This part holds the bearing in which a robot's leg hangs and turns, and it shows as the neck of the thigh.

Datum: the bearing's upper face, z up.

- Bearing: outer ring 80 mm outside, 13 mm high, from z = 0 down to -13. A shoulder under it may reach in to 71 mm diameter.
- Hip block above: a spigot 79.96 mm across, from z = 0 to 8, whose end presses on the outer ring. Around it, at z = 8, is a flat face 93 mm across, 7 mm thick, with twelve M3 threads on an 86.5 mm circle.
- Thigh inside and below: its neck is 66 mm across and turns. The thigh's shells begin at z = -19.
- Nothing may pass 100 mm diameter, or it meets the hip bracket when the leg rolls.

The hip drives can put 360 N m of overturning on the bearing. Each robot has two, so 100 a year.

The collar is a plain ring with a lip, so it is turned from 7075-T6 and drilled in a jig.

Its 80 mm bore is 21 mm deep: 8 mm slide over the block's spigot, which centres the collar, and 13 mm hold the bearing. The lip below reaches in to 71 mm and is 3.5 mm thick. It catches the outer ring and clears the turning thigh by 2.5 mm all round. The foot ends at z = -16.5, also 2.5 mm above the shells. The screws' heads stand in that gap, so the screws are M3 x 30 with button heads: these are 1.65 mm high and leave 0.85 mm. Cap heads, 3 mm high, would strike the shells as the leg turns.

I match the 93 mm outside to the block. The wall is then 6.5 mm, and the twelve M3 clearance holes run down it with about 1.5 mm of metal on either side. That is thin, but the screws carry the load. The worst takes 4 x 360 / (12 x 0.0865) = 1.4 kN, or 276 MPa on an M3's stress area.

The part in CadQuery (millimetres):

```python
"""Yaw collar. The origin is where the hip's roll and yaw axes cross, z up; the bearing's upper face, the brief's datum, is at z = -43 here."""

import cadquery as cq

LEAD_IN = 0.3
CLEARANCE = {2: 2.4, 2.5: 2.9, 3: 3.4, 4: 4.5, 5: 5.5, 6: 6.6, 8: 9}  # ISO 273 medium

YAW_BEARING = (50, 80, 13)
YAW_TOP = -43
YAW_SHOULDERS = (59, 71)
YAW_LIP = 3.5
YAW_COLLAR_D, YAW_COLLAR_TOP = 93, -35
YAW_COLLAR_BOLTS = (86.5, 3, 12, 15)  # pitch circle, size, count, start angle
YAW_BOTTOM = YAW_TOP - YAW_BEARING[2]

foot = YAW_BOTTOM - YAW_LIP
pcd, size, count, start = YAW_COLLAR_BOLTS

collar = (
    cq.Workplane("XZ")
    .polyline([
        (YAW_BEARING[1] / 2, YAW_COLLAR_TOP - 0.5),
        (YAW_BEARING[1] / 2 + 0.5, YAW_COLLAR_TOP),
        (YAW_COLLAR_D / 2, YAW_COLLAR_TOP),
        (YAW_COLLAR_D / 2, foot + LEAD_IN),
        (YAW_COLLAR_D / 2 - LEAD_IN, foot),
        (YAW_SHOULDERS[1] / 2, foot),
        (YAW_SHOULDERS[1] / 2, YAW_BOTTOM),
        (YAW_BEARING[1] / 2, YAW_BOTTOM),
    ])
    .close()
    .revolve(360, (0, 0, 0), (0, 1, 0))
    .faces(">Z")
    .workplane(origin=(0, 0, 0))
    .polarArray(pcd / 2, start, 360, count)
    .hole(CLEARANCE[size])
)

result = collar
```
